A camera drone carries its battery and camera on a tray under two round 10 mm rails. Four of these parts hang the tray, and two more hold accessories. Loosened, they must slide along the rail so that the crew can balance the load; tightened, they must not creep.

From the rail's axis: at the tray, an M3 stud runs vertically, 10 mm to the side, and its upper end stands 6 mm above the axis. A 6 mm spacer sleeve on that stud pushes up against the part 5 mm below the axis. The two accessory clamps hang lug down; there an M3 x 12 cap screw runs level, 10 mm below the axis, and its head takes the spacer's place. The body plate is 20 mm above the axis. I'd like the stud that carries the tray to do the gripping as well.

The tray, pack and camera weigh about 1.6 kg. A hard landing multiplies that by ten, so allow 40 N on each. The rail is thin-walled laminate, so don't crush it locally. 1,800 a year.

One stud has to grip the rail and carry the load, so the clamp is a slit ring with a lug, and the stud crosses the slit.

The ring is 14 mm across with a 10.1 mm bore, which slides freely on the rail. A 1 mm slit runs from the bore out through the lug, which reaches 14 mm from the axis. Above the slit the M3 hole is threaded; below it is a plain 3.2 mm. When the spacer is pushed up against the flat face 5 mm below the axis, the lower jaw closes and the ring tightens all round the thin rail, instead of pressing on one spot as a set screw would. About 5.5 mm of thread holds the 40 N with ease.

The clamp is 8 mm long along the rail. Its profile is the same all the way through, so it is milled from 6061-T6 in simple cuts, then anodised.

The model, in build123d:

```python
"""Rail clamp."""

from build123d import *

CLEAR = {2.5: 2.7, 3: 3.2}
CLAMP_PLAY = 0.1
SLIT = 1
BREAK = 0.4
RAIL_D = 10
CLAMP_D, CLAMP_L, CLAMP_REACH, CLAMP_LOW, CLAMP_SCREW = 14, 8, 14, 5, 10
DOWN = (Align.CENTER, Align.CENTER, Align.MAX)


def clamp_outline():
    with BuildSketch() as outline:
        Circle(CLAMP_D / 2)
        with Locations((0, CLAMP_D / 2)):
            Rectangle(CLAMP_REACH, CLAMP_D / 2 + CLAMP_LOW, align=(Align.MAX, Align.MAX))
        fillet(outline.vertices().group_by(Axis.X)[0], BREAK)
        fillet([v for v in outline.vertices() if abs(v.Y + CLAMP_LOW) < 0.01 and v.X > -CLAMP_D / 2], 1.7)
    return outline.sketch


with BuildPart() as clamp:
    with BuildSketch(Plane.XZ):
        add(clamp_outline())
        Circle((RAIL_D + CLAMP_PLAY) / 2, mode=Mode.SUBTRACT)
        Rectangle(CLAMP_REACH, SLIT, align=(Align.MAX, Align.CENTER), mode=Mode.SUBTRACT)
    extrude(amount=CLAMP_L / 2, both=True)
    with Locations((-CLAMP_SCREW, 0)):
        Hole(3 / 2)
        Cylinder(CLEAR[3] / 2, CLAMP_LOW, align=DOWN, mode=Mode.SUBTRACT)

result = clamp.part
```
